1,200 piston rods a year are needed for a hand syringe. The datum is the face that drives the piston. Ahead of it, on a 5 mm shank, sit a 13 mm high plate with a 5.1 mm hole, two leathers 2.6 mm thick together, a 6.5 mm high M5 plate, counterbored 5.1 mm wide and 1.2 mm deep on the leather side so that it can follow the leathers as they set, and a 2.5 mm M5 nut; nothing may reach beyond 26.3 mm. The leathers need a plain shank to seal on. Behind the datum, the rod slides in a 6.5 mm guide and ends on the floor of a 6.45 mm hole, 107.4 mm away, where it is soldered. It carries a 100 N push and an 80 N pull. A side knock of 50 N can come 27.5 mm behind the guide with the plunger home, and 113 mm behind it when drawn.

Quarter-inch free-cutting brass bar, 6.35 mm, runs in the guide with 0.15 mm of clearance and keeps its full diameter into the solder joint, with no relief to weaken it.

The front is turned to 5 mm, and the step left is the driving shoulder. On the plate it bears over 11.2 mm², so 100 N gives 8.9 MPa. The nose is 25.4 mm long, 0.9 mm short of the limit. Its M5 thread covers the front 9.8 mm and ends where the leathers end, so they seal on plain metal. Chamfers of 0.6 mm start the nut and the solder joint.

The side knock gives 50 x 27.5 / 25.1 = 55 MPa with the plunger home, but about 225 MPa when drawn. That is near the limit of drawn brass, and I accept that a harder fall may bend it.

The part in OpenSCAD (millimetres):

```openscad
// Rod.

$fn = 96;

barrel_l = 101;
lip_t = 1.5;
neck_h = 20.2;
stem_hole_l = 7; // takes the rod at its full diameter
rod_d = 6.35; // 1/4 in bar
// M5
screw_d = 5;
screw_pitch = 0.8;
rod_lead = 0.6;
nut_h = 2.5;
leather = 1.5;
cup_h = 7;
cup_squeeze = 0.2; // of each base, between the plates
front_plate_h = 6.5;
rear_plate_h = 13;
end_gap = 1; // ahead of the front cup
front_z = -lip_t - barrel_l;
cups_z = front_z + end_gap + cup_h;
plate_offset = leather - cup_squeeze;
rod_shoulder_z = cups_z + plate_offset + rear_plate_h;
rod_l = neck_h + stem_hole_l - rod_shoulder_z;
nut_z = cups_z - plate_offset - front_plate_h - nut_h;
rod_nose_l = rod_shoulder_z - nut_z + screw_pitch;

module rod() {
    rotate_extrude()
        polygon([
            [0, -rod_nose_l],
            [screw_d / 2 - rod_lead, -rod_nose_l],
            [screw_d / 2, -rod_nose_l + rod_lead],
            [screw_d / 2, 0],
            [rod_d / 2, 0],
            [rod_d / 2, rod_l - rod_lead],
            [rod_d / 2 - rod_lead, rod_l],
            [0, rod_l]
        ]);
}

rod();
```
